This wall closes one end of a field robot's power enclosure, lets cables in and holds a lid lock. Heights are from the underside of the enclosure's floor.

- It is welded inside a 1.5 mm aluminium shell. The inside is 297 mm wide from 1.5 to 179.5 mm, then 277 mm wide up to 200 mm. The shell's bends have a 1.5 mm inner radius.
- A cable plate, 250 x 76 mm, is centred at 104 mm. Eight M4 screws hold it, in two rows 60 mm apart with a 78 mm pitch. Nuts 28 mm across corners stand behind it, up to 92 mm from the middle.
- The lock has a 19 mm barrel with two flats 16 mm apart and a 40 mm flange. It must not turn in the wall. Its hook turns into a catch that hangs from the lid, 10 mm right of the wall's middle as seen from outside.
- The lid's skirt comes down to 185 mm outside the wall.
- Rain outside. 20 a year.

A flat blank of 1.5 mm 5052-H32, as thick as the shell, welds without burning through either side. The laser cuts outline and openings in one pass, and the wall is powder coated after welding. Its lower corners are rounded by 1.5 mm to sit in the shell's bends.

The opening behind the cable plate is 214 x 40 mm. The outermost nut reaches 106 mm from the middle, so it clears by 1 mm. Around it are eight 5.4 mm holes for self-clinching M4 nuts, because 1.5 mm of sheet is too thin for a thread.

The lock has little room. The cable plate ends at 142 mm and the lid's skirt at 185 mm, so a 40 mm flange fits only around 163 mm. Its hole lies there, 10 mm off the middle. It is 19.2 mm wide with flats 16.2 mm apart, which stop the barrel from turning.

CAD program (FreeCAD, mm):

```python
"""Gland and lock wall.

It is drawn lying flat: x runs across from the wall's middle, y is the height over the floor's underside, and the face at z = 1.5 is the outer one.
"""

import FreeCAD as App
import Part
from FreeCAD import Vector

BOX_WIDTH, BOX_HEIGHT, SHEET = 300, 205, 1.5
LID_SKIRT = 20
LID_GAP = 4
LEDGE_Z, LEDGE, UPSTAND_Z = BOX_HEIGHT - LID_SKIRT - LID_GAP, 10, BOX_HEIGHT - 5  # rain gutter under the lid
LOCK_D = 19
HOOK_LOCKS, HOOK_LOCK_Z = {"rear lock": (1, -60), "middle lock": (-1, 10)}, 163  # one in each end wall of the rear enclosure: its end, and its place across that wall
GLAND_Z = 104
GLAND_SCREWS = (78, 60, 4, 2)
GLAND_OPENING = (214, 40)


def trough(inset):
    """The line of the shell's section, so far inside its outer face: floor, walls, ledges and upstands."""
    side = [(BOX_WIDTH / 2 - inset, inset), (BOX_WIDTH / 2 - inset, LEDGE_Z - inset), (BOX_WIDTH / 2 - LEDGE - inset, LEDGE_Z - inset), (BOX_WIDTH / 2 - LEDGE - inset, UPSTAND_Z)]
    return [(-y, z) for y, z in side[::-1]] + side


CLINCH_HOLE = 5.4  # for M4 self-clinching nuts
CUT_Z, CUT_HEIGHT = -1, SHEET + 2  # the cutters stand out on both sides of the sheet


def lock_cutout(x, y):
    width, height = LOCK_D + 1, LOCK_D - 2.8
    barrel = Part.makeCylinder(LOCK_D / 2 + 0.1, CUT_HEIGHT, Vector(x, y, CUT_Z))
    flats = Part.makeBox(width, height, CUT_HEIGHT, Vector(x - width / 2, y - height / 2, CUT_Z))
    return barrel.common(flats)


def gland_cutout():
    width, height = GLAND_OPENING
    opening = Part.makeBox(width, height, CUT_HEIGHT, Vector(-width / 2, GLAND_Z - height / 2, CUT_Z))
    opening = opening.makeFillet(8, [e for e in opening.Edges if abs(e.CenterOfMass.z - SHEET / 2) < 0.01])
    dx, dy, columns, rows = GLAND_SCREWS
    holes = [
        Part.makeCylinder(CLINCH_HOLE / 2, CUT_HEIGHT, Vector((i - (columns - 1) / 2) * dx, GLAND_Z + (j - (rows - 1) / 2) * dy, CUT_Z))
        for i in range(columns)
        for j in range(rows)
    ]
    return [opening] + holes


def corner_edges(shape, x, y):
    """The edges through the sheet at (x, y) and (-x, y)."""
    return [
        e for e in shape.Edges
        if abs(e.CenterOfMass.z - SHEET / 2) < 0.01
        and abs(abs(e.CenterOfMass.x) - x) < 0.01
        and abs(e.CenterOfMass.y - y) < 0.01
    ]


cutout = gland_cutout() + [lock_cutout(HOOK_LOCKS["middle lock"][1], HOOK_LOCK_Z)]

points = [Vector(x, y, 0) for x, y in trough(SHEET)]
wall = Part.Face(Part.makePolygon(points + points[:1])).extrude(Vector(0, 0, SHEET))

floor_corners = corner_edges(wall, BOX_WIDTH / 2 - SHEET, SHEET)
ledge_corners = corner_edges(wall, BOX_WIDTH / 2 - SHEET, LEDGE_Z - SHEET)
wall = wall.makeFillet(SHEET, floor_corners + ledge_corners)
wall = wall.makeFillet(2 * SHEET, corner_edges(wall, BOX_WIDTH / 2 - LEDGE - SHEET, LEDGE_Z - SHEET))

for cutter in cutout:
    wall = wall.cut(cutter)

result = wall
Part.show(result)
```
